A finger plate on a food gripper is drawn up against the acetal hub by posts that stand on it, four to a tool and 1,200 a year. Taking the plate's top face as datum, the post is fixed in a 4 mm hole through the 4 mm stainless plate, whose underside must stay smooth and tight, and rises through a 6.5 mm hole in the hub, which ends 15.5 mm up. There an M4 × 8 collar screw with a 7.8 mm seat is tightened to 1.6 N m; the plastic must not carry its lasting preload, though tolerances can put 1.4 kN between screw and plate. In an 80 °C wash the hole shifts sideways by 0.18 mm.

The hole's shift leaves room for 6.5 − 2 × 0.18 = 6.14 mm at most, so the post is 6 mm thick. It is turned from 316 stainless, which welds to a stainless plate and stands the wash.

It is 15.45 mm tall. The screw first nips the acetal by 0.05 mm and then seats on steel. Its 2 kN on the end face, a ring of 5.4 by 4 mm, makes at most about 195 MPa, close to the yield of soft 316, so the torque shouldn't be raised.

The thread is blind, 10 mm deep, so no leak path runs through the plate. A shoulder sets the height, and the 3.98 mm pin is bevelled 1.5 mm at its end for a weld from below. That weld has π × 4 × 1.5 = 19 mm² in shear: 74 MPa from 1.4 kN, and about 42 MPa from the torque.

The model, in FreeCAD:

```python
"""Post."""

import math
import FreeCAD as App
import Part
from FreeCAD import Vector

LEAD_IN = 0.3
DRILL_POINT = 140
M4 = 4
M4_CORE = 3.3
SHELF_Z = 19.5
RECESS_DEPTH = 4
NIP = 0.05  # the post is this much shorter than the acetal: the screw nips it, and then puts its 2 kN on steel
RETAINER_THICK = RECESS_DEPTH
POST_D, POST_HIGH = 6, SHELF_Z - RECESS_DEPTH - NIP
POST_PIN = 4
POST_PLAY = 0.02
WELD_DEPTH = 1.5  # the pin's end is bevelled for the weld, which carries the top screw's pull and torque
POST_TAP, POST_DRILL = 10, 11.2  # a blind thread, so that no hole runs through the plate


def drilled(d, depth):
    """A blind hole with the drill's point, from z = 0 down."""
    point = d / 2 / math.tan(math.radians(DRILL_POINT / 2))
    hole = Part.makeCylinder(d / 2, depth, Vector(0, 0, -depth))
    tip = Part.makeCone(0, d / 2, point, Vector(0, 0, -depth - point))
    return hole.fuse(tip).removeSplitter()


post = Part.makeCylinder(POST_D / 2, POST_HIGH)
pin = Part.makeCylinder((POST_PIN - POST_PLAY) / 2, RETAINER_THICK, Vector(0, 0, -RETAINER_THICK))
post = post.fuse(pin).removeSplitter()
post = post.makeChamfer(WELD_DEPTH, [e for e in post.Edges if abs(e.CenterOfMass.z + RETAINER_THICK) < 0.01])
post = post.makeChamfer(LEAD_IN, [e for e in post.Edges if abs(e.CenterOfMass.z - POST_HIGH) < 0.01])
post = post.cut(drilled(M4_CORE, POST_DRILL).translated(Vector(0, 0, POST_HIGH)))
post = post.cut(Part.makeCylinder(M4 / 2, POST_TAP, Vector(0, 0, POST_HIGH - POST_TAP)))

result = post
Part.show(result)
```
